- Job: end stop on a robot's rotating plates. The pin travels with its plate and runs sideways into a stop at the end of travel.
- Seats: a 32 mm through bore in one of two steel plates, 24 or 30 mm thick. Behind the 24 mm plate lies another plate, so nothing may stand out there.
- Stop faces: placed for contact 18 mm from the pin's axis. The worse one covers the band from 2.5 mm off the plate outward.
- Room: in the tighter place, a fixed wall stands 28 mm from the plate's face.
- Load: 45 kN sideways in a crash, from either side.
- The pin must not work loose under daily vibration.
- Needed: 20 a year.

A crash bends the pin where it leaves the plate, so I keep it short and make it of 42CrMo4. The head is 36 across, to meet the stops 18 mm from the axis, and 20 long, which leaves 8 mm to the wall.

On the band from 2.5 to 20 mm the load acts 11.25 mm out. At the 32 mm shank that gives 45,000 × 11.25 / 3,217 = 157 MPa of bending.

The shank is 0.05 over its bore and pressed in, so no screw can come loose. It is 23 long and stays 1 mm inside the thinner plate. The 2 mm ledge under the head ends the pressing and sets how far the pin stands out. Shank and shoulder are turned in one chucking, so that they run true. Chamfers of 0.5 lead it into the bore.

The part in CadQuery (millimetres):

```python
"""Stop pin."""

import cadquery as cq

LEAD = 0.5  # lead-in chamfer of seats, shaft ends and tapped holes
STOP_PIN, STOP_PIN_L, STOP_PIN_GRIP, STOP_HEAD, STOP_HEAD_H = 32, 23, 0.05, 36, 20  # pressed into waist flange and crank

head = cq.Workplane("XY").circle(STOP_HEAD / 2).extrude(STOP_HEAD_H).edges("%CIRCLE").chamfer(LEAD)

pin = (
    cq.Workplane("XY")
    .circle((STOP_PIN + STOP_PIN_GRIP) / 2)
    .extrude(-STOP_PIN_L)
    .faces("<Z")
    .edges()
    .chamfer(LEAD)
    .union(head)
)

result = pin
```
